- Closes the top of a survey drone's nose over its battery; opened by hand at every battery change.
- Datum: the opening's front edge on the centreline; heights are above ground.
- The opening is 189 mm long. Its seam rises from 104 mm in front to 113 at the rear. The fuselage there is 126 mm wide, growing to 192, and its top line rises from 121 to 137.
- Battery: 37 to 187 mm behind the datum, 108 wide, top at 120, upper edges rounded to 11.
- Under the front edge the fuselage has a slot 41 wide and 9.5 deep, with its roof at 115.
- Below that slot turns the nose motor's bell, 42 in diameter, with its top at 109; it ends 8.5 mm behind the datum.
- At the rear edge sits a bought spring latch, 14 x 24 x 5.5, flush with the skin; its keeper is in the fuselage.
- Load: about 10 N of suction at 25 m/s.
- Outdoors, up to 40 °C; 300 a year.

Suction is only 10 N, so low mass matters more than strength. I mould the hatch in foam as an arch with walls of about 5 mm. It holds roughly 0.2 litres, or 30 g at 0.15 g/cm³.

The sides come down to the sloping seam, so lifting the hatch bares the battery's upper edges too. The underside is relieved over the pack's front corners, where the fuselage is lowest.

A tongue 40 wide and 4 thick reaches 6.5 mm into the front slot. Its underside, at 111, stays 2 mm above the motor's bell. It goes in first, and then the rear swings down to the keeper, with the latch's bolt held back until it can enter. Tongue and latch each take about 5 N.

The latch lies in a pocket open to the top, with 5 mm of foam left beside and below it. Thicker pads back up both the tongue and this pocket. The hollow opens downwards, and its shut-off faces lean 5° so that the mould halves do not scrape.

The model, in FreeCAD:

```python
"""Battery hatch. x runs to the left, y aft and z up from the ground; the brief's datum, the opening's front edge, lies at y = -198.5."""

import math
import FreeCAD as App
import Part
from FreeCAD import Vector

FAR = 200  # how far an open pocket runs out of its piece
SHUT_OFF = 5  # degrees, where a core that stands out of its piece meets the cavity
HULL = [(-250, 28, 68, 108, 88, 2.1), (-244, 37, 65, 111, 89, 2.2), (-232, 47, 60, 115, 91, 2.3), (-200, 64, 51, 121, 95, 2.5),
        (-150, 82, 41, 129, 99, 2.8), (-80, 94, 34, 134, 101, 3.0), (0, 97, 30, 137, 102, 3.1), (100, 97, 28, 139, 102, 3.2),
        (200, 97, 27, 140, 102, 3.2), (300, 97, 27, 141, 103, 3.2), (400, 95, 32, 143, 106, 3.2), (500, 89, 47, 145, 113, 3.1),
        (600, 77, 69, 147, 122, 3.0), (700, 61, 94, 149, 132, 3.0), (780, 59, 111, 150, 136, 3.2), (850, 59, 123, 148, 138, 3.4),
        (914, 58, 135, 143, 139, 3.4)]
BELLY = 2.3  # fullness of the underside
WALLS = [(-228, 5.5), (-190, 5), (640, 5), (720, 6), (805, 6)]  # y and thickness of the foam wall, over the length of the room inside
BATTERY_HATCH, BATTERY_SEAT, BATTERY_SEAM = (-198, -10), 115, (104, 113)  # its sides reach down to a seam that rises aft
TONGUE_X, TONGUE_IN, TONGUE_OUT, TONGUE_T = 20, 14, 7, 4
LATCH_X = 7
LATCH_L = 24
LATCH_T = 5.5
BATTERY_X, BATTERY_Y, BATTERY_Z, BATTERY_R = 54, (-161, -11), (55, 120), 11  # thirty 21700 cells, 5 wide, 3 high and 2 long, and their protection
NOSE_Z = 88


def grown(limits, by):
    return limits[0] - by, limits[1] + by


def prism(corners):
    """Extrudes an outline of (y, z) points along x, right across the hull."""
    points = [Vector(-FAR, y, z) for y, z in corners]
    return Part.Face(Part.makePolygon(points + points[:1])).extrude(Vector(2 * FAR, 0, 0))


def block(x, y, z, r=0, along=Vector(0, 0, 1)):
    """A box whose edges along one axis are rounded."""
    box = Part.makeBox(x[1] - x[0], y[1] - y[0], z[1] - z[0], Vector(x[0], y[0], z[0]))
    if r:
        box = box.makeFillet(r, [e for e in box.Edges if abs(e.Curve.Direction.dot(along)) > 0.9])
    return box


def running(lengths):
    """The running total of the lengths, from 0."""
    run = [0]
    for length in lengths:
        run.append(run[-1] + length)
    return run


def blend(rows, at):
    """The row at a station, on curves that pass through the given rows and never overshoot them."""
    steps = [b[0] - a[0] for a, b in zip(rows, rows[1:])]
    rates = [[(v - u) / h for u, v in zip(a, b)] for a, b, h in zip(rows, rows[1:], steps)]
    slopes = [rates[0]]
    for a, b in zip(rates, rates[1:]):
        slopes.append([2 * p * q / (p + q) if p * q > 0 else 0 for p, q in zip(a, b)])
    slopes.append(rates[-1])
    k = min(max(sum(r[0] <= at for r in rows) - 1, 0), len(steps) - 1)
    h, t = steps[k], (at - rows[k][0]) / steps[k]
    return [(1 + 2 * t) * (1 - t) ** 2 * a + t * (1 - t) ** 2 * h * p + t * t * (3 - 2 * t) * b + t * t * (t - 1) * h * q
            for a, b, p, q in zip(rows[k], rows[k + 1], slopes[k], slopes[k + 1])]


def stations(rows, count):
    """Rows at even steps along the outline."""
    run = running(math.hypot(b[0] - a[0], 1.5 * max(abs(v - u) for u, v in zip(a[1:4], b[1:4]))) for a, b in zip(rows, rows[1:]))
    table = [(s, *r) for s, r in zip(run, rows)]
    return [blend(table, run[-1] * i / (count - 1))[1:] for i in range(count)]


def crown_z(y):
    return blend(HULL, y)[3]


def hull_section(y, half, low, high, mid, fullness):
    """A section of the fuselage."""
    fine = []
    for k in range(201):
        t = k * math.pi / 200
        power = 2 / (fullness if t < math.pi / 2 else BELLY)
        reach = (high if t < math.pi / 2 else low) - mid
        fine.append(Vector(half * abs(math.sin(t)) ** power, y, mid + reach * abs(math.cos(t)) ** power))
    run = running((b - a).Length for a, b in zip(fine, fine[1:]))
    points = [Vector(0, y, high)]
    for k in range(1, 12):
        s = run[-1] * k / 12
        i = sum(r <= s for r in run) - 1
        points.append(fine[i] + (fine[i + 1] - fine[i]) * ((s - run[i]) / (run[i + 1] - run[i])))
    points = [Vector(-p.x, y, p.z) for p in points[:0:-1]] + points
    skin = Part.BSplineCurve()
    skin.interpolate(Points=points, Parameters=[float(i) for i in range(len(points))])
    return Part.Wire([skin.toShape(), Part.makeLine(points[-1], points[0])])


def hull():
    return Part.makeLoft([hull_section(*row) for row in stations(HULL, 40)], True, False, False, 8)


def hull_room():
    sections = []
    for k in range(20):
        y, wall = blend(WALLS, WALLS[0][0] + (WALLS[-1][0] - WALLS[0][0]) * (0.45 * k / 19 + 0.55 * (k / 19) ** 2))
        _, half, low, high, mid, fullness = blend(HULL, y)
        taper = math.hypot(1, blend(HULL, y + 1)[1] - half)
        sections.append(hull_section(y, half - wall * taper, low + wall, high - wall, mid, fullness))
    return Part.makeLoft(sections, True, False, False, 8)


lean = math.tan(math.radians(SHUT_OFF))
front, rear = BATTERY_HATCH
crown = crown_z(rear)
tongue_x, tongue_y = (-TONGUE_X, TONGUE_X), (front - TONGUE_OUT, front + TONGUE_IN)

outer = prism([(front, BATTERY_SEAM[0]), (rear, BATTERY_SEAM[1]), (rear, FAR), (front, FAR)]).common(hull())
outer = outer.fuse(block(tongue_x, tongue_y, (BATTERY_SEAT - TONGUE_T, BATTERY_SEAT), 3)).removeSplitter()

# hollow, with pads for the tongue and the latch
low, top = BATTERY_SEAM[0] - 2, crown - WALLS[1][1] + 0.5
low_front, low_rear = grown(BATTERY_HATCH, (top - low) * lean)
under = prism([(low_front, low), (low_rear, low), (rear, top), (front, top)]).common(hull_room())
under = under.cut(block(tongue_x, tongue_y, (BATTERY_SEAT - TONGUE_T, BATTERY_SEAT + 20), 3))
under = under.cut(block((-LATCH_X - 5, LATCH_X + 5), (rear - LATCH_L - 5, rear + 1), (crown - LATCH_T - 5, crown + 5)))

# relief over the pack's front corners
relief = block(grown((-BATTERY_X, BATTERY_X), 0.5), grown(BATTERY_Y, 0.5), (NOSE_Z, BATTERY_Z[1] + 0.5), BATTERY_R + 0.5, Vector(0, 1, 0))

over = block((-LATCH_X, LATCH_X), (rear - LATCH_L, rear + 1), (crown - LATCH_T, crown + 10))

result = outer.cut(under).cut(relief).cut(over).removeSplitter()
Part.show(result)
```
